A pair of posts holds the filament reel above a desktop printer's top beam. Design one post that serves at either end.

Measure heights from the beam's top, and depth inward from the post's outer plane, which stands 60.5 mm from the reel's mid-plane. The beam is 20 wide, with a slot along the middle of its top that takes M4 slot nuts anywhere. The axle is a plain 8 mm bar along the beam, and must lift out upward by hand.

The reel is 200 in diameter and 70 wide. Its 50 mm bore hangs on the axle, and it must clear the beam by 10 or more. It may drift sideways, so above the lowest 10 mm the post stays within 12 of its outer plane. Below that it may reach 25 inward.

A full reel weighs 1.3 kg; off centre, it puts 8.5 N on one post. We need 4,000 a year, for indoor use.

The height comes first. The reel hangs (50 - 8) / 2 = 21 mm below the axle's centre and has a radius of 100, so with 10 clear the axle must stand at least 131 up. The notch floor at 132.75 puts it at 136.75 and leaves 15.75 under the reel. The notch is 8.5 wide and open at the top.

At 4,000 a year a die casting in A380 gives post and foot in one piece. The post is a channel 9 deep with a 2.5 back, and its side walls thin from 3 to about 2.5 at the lips. The die opens square to the back, so the outside leans 1° and the inside 3°. Two more faces would drag in the die if they were square to the back: the foot's sole over its 22, and the notch through the 2.5 back. So the sole is cast at 1° with stock to mill, 0.3 at the foot's tip and 0.7 at the back, and is then milled flat; the notch widens inward by 3°, or 0.13 a side, from 8.5 at the outer plane, where the axle rests.

The foot reaches 22 inward, under the drifting reel. The axle's load comes down through the back, at the foot's outer end but not beyond it, so it presses the foot onto the beam and does not tip it. One M4 hole is drilled 14.5 in, where the foot is 4.5 thick. Black powder coat finishes it.

The part in CadQuery (millimetres):

```python
"""Spool post."""

import math
import cadquery as cq

PROFILE = 20  # T-slot profile, series 20, slot 6
HALF = PROFILE / 2
M4_CLEAR = 4.5
SPOOL_H, SPOOL_LIP, SPOOL_FOOT, SPOOL_HOLE, SPOOL_NOTCH = 145, 9, 22, 14.5, 8.5
SPOOL_WALL, SPOOL_FOOT_T, SPOOL_DRAFT = 2.5, 4.5, 1
SPOOL_STOCK = 0.3  # to mill off the sole at the foot's tip; its draft adds to this toward the back


def pad(x0, x1, y0, y1):
    return cq.Sketch().polygon([(x0, y0), (x1, y0), (x1, y1), (x0, y1), (x0, y0)])


def lean(depth, draft):
    """How far a drafted face leans in over a depth."""
    return depth * math.tan(math.radians(draft))


def spool_foot(z):
    """The foot's thickness at a distance from the post's back."""
    return SPOOL_FOOT_T + lean(SPOOL_HOLE - z, SPOOL_DRAFT)


def channel_section(z):
    w = HALF - 3 + lean(z - SPOOL_WALL, 3)
    return pad(-w, w, spool_foot(z), SPOOL_H + 5).moved(cq.Location(cq.Vector(0, 0, z)))


def spool_blank():
    """The die casting: a channel that stands along y on its foot, its back on z = 0."""
    side = [
        (-SPOOL_STOCK - lean(SPOOL_FOOT, SPOOL_DRAFT), 0),
        (SPOOL_H, 0),
        (SPOOL_H, SPOOL_LIP),
        (spool_foot(SPOOL_LIP), SPOOL_LIP),
        (spool_foot(SPOOL_FOOT), SPOOL_FOOT),
        (-SPOOL_STOCK, SPOOL_FOOT),
    ]
    side_body = (
        cq.Workplane("YZ", origin=(-HALF, 0, 0))
        .polyline(side)
        .close()
        .extrude(PROFILE)
        .edges(cq.selectors.NearestToPointSelector((0, *side[3])))
        .fillet(1.5)
        .edges(cq.selectors.NearestToPointSelector((0, *side[4])))
        .fillet(1)
    )
    channel = (
        cq.Workplane("XY")
        .placeSketch(channel_section(SPOOL_WALL), channel_section(SPOOL_LIP + 2))
        .loft()
        .edges("<Z")
        .fillet(1)
    )
    # notch for an 8 mm spool axle, which is no piece here; it widens inward
    inner = SPOOL_NOTCH + 2 * lean(SPOOL_WALL, 3)
    notch = (
        cq.Workplane("XY", origin=(0, SPOOL_H, 0))
        .slot2D(16 + SPOOL_NOTCH, SPOOL_NOTCH, 90)
        .workplane(offset=SPOOL_WALL)
        .slot2D(16 + inner, inner, 90)
        .loft()
    )
    return (
        cq.Workplane("XY")
        .placeSketch(pad(-HALF, HALF, -5, SPOOL_H).vertices(">Y").fillet(2))
        .extrude(SPOOL_FOOT, taper=SPOOL_DRAFT)
        .intersect(side_body)
        .cut(channel)
        .cut(notch)
    )


# the sole is milled flat
milled = cq.Workplane("XZ").rect(2 * PROFILE, 3 * SPOOL_FOOT).extrude(5)
bore = (
    cq.Workplane("XZ", origin=(0, 0, SPOOL_HOLE))
    .circle(M4_CLEAR / 2)
    .extrude(-(SPOOL_FOOT_T + 1))
)

result = spool_blank().cut(milled).cut(bore)
```
